Each winding slot of a stepper motor needs insulation between the coils, at 325 V, and the steel.

From the motor's axis, the slot reaches from 27.5 to 37.5 mm, between two poles 5 mm wide and 30° apart. Its corners have a 1 mm radius. At the inner end the pole shoes leave a 4.2 mm opening, 0.76 mm off the slot's middle, and their backs, up to 3.5 mm wide, must be covered too. The stack is 112 mm long. An end plate 3.5 mm thick lies on each end, with a window 0.15 mm larger than the slot all round; the wire crosses on top of these plates.

The part slides in lengthwise from the front before winding, up to a rib 3.2 mm behind the stack. Then a 1.8 mm needle runs in and out through the opening. At the shoes the coil is only 1.3 mm thick, measured from the part's wall along the pole. Keep at least 3 mm of creepage to the steel. It gets to about 127 °C. Quantity: 240,000 a year.

The section is the same over the whole length, so polyester is drawn hot to the slot's shape and cut to length. PET is a class B insulator, good for 130 °C, which leaves 3 K.

The wall is 0.5 mm thick and follows the steel, with the corners rounded to match. Cut to 118.4 mm, the liner stands 3.2 mm out of each end of the stack. That gives the creepage there, and the ends stay 0.3 mm below the top of the end plates, out of the crossing wire's way.

At the inner end two lips of 3.7 mm lie on the backs of the pole shoes. Each ends in a bead 0.5 mm high, which lengthens the path from wire to steel. The coil stops 1.4 mm short of the bead, so the path is 1.4 + 0.5 + 0.5 + 1.0 = 3.4 mm. Between the lips 2.26 mm stays open, so the 1.8 mm needle has about 0.2 mm on each side.

The model, in CadQuery:

```python
"""Slot liner."""

from math import cos, dist, radians, sin, tan
import cadquery as cq

STACK = 112
POLES, POLE_W = 12, 5
POLE_STEP = 360 / POLES
SHOE, YOKE, SLOT_R = 27.5, 37.5, 1  # from the axis to the back of a pole shoe and to the slot's floor
LINER_T = 0.5
LINER_LIP, LINER_BEAD = 3.7, 0.5  # the lips cover the backs of the pole shoes, end in a bead, and leave 2.26 between them for the winding needle
LINER_CUFF = 3.2  # at least 3.2 of creepage from the wire to the iron, over the cuffs at both ends and round the lips on the shoes
LINER_LENGTH = STACK + 2 * LINER_CUFF


def turned(x, y, angle):
    """The point x, y turned about the axis."""
    a = radians(angle)
    return x * cos(a) - y * sin(a), x * sin(a) + y * cos(a)


def slope(height, angle):
    return height * tan(radians(angle))


def rounded(corners, length):
    body = cq.Workplane("XY").polyline([c[:2] for c in corners]).close().extrude(length)
    for radius in sorted({c[2] for c in corners} - {0}):
        spots = [c[:2] for c in corners if c[2] == radius]
        body = (
            body.edges("|Z")
            .filter(lambda e: any(dist(e.Center().toTuple()[:2], s) < 1e-4 for s in spots))
            .fillet(radius)
        )
    return body


def slot_corners(inset=0, radius=0):
    """The winding slot between the pole on +x and the next one."""
    side, inner, outer = POLE_W / 2 + inset, SHOE + inset, YOKE - inset
    near = [(inner, slope(inner, POLE_STEP / 2), 0), (inner, side, radius), (outer, side, radius), (outer, slope(outer, POLE_STEP / 2), radius)]
    return near + [(*turned(x, -y, POLE_STEP), r) for x, y, r in (near[2], near[1])]


def liner_corners():
    """The liner's section: along the iron from one lip round the slot to the other, and back on the inside, over both beads."""
    tip, crest = POLE_W / 2 + LINER_LIP, SHOE + LINER_T + LINER_BEAD
    bead = [(crest, tip, 0), (crest, tip - LINER_T, 0), (SHOE + LINER_T, tip - LINER_T, 0)]
    sides = []
    for inset, lip in ((0, [(SHOE, tip, 0)]), (LINER_T, bead)):
        sides.append([*lip, *slot_corners(inset, SLOT_R - inset)[1:], *[(*turned(x, -y, POLE_STEP), r) for x, y, r in lip[::-1]]])
    return sides[0] + sides[1][::-1]


result = rounded(liner_corners(), LINER_LENGTH)
```
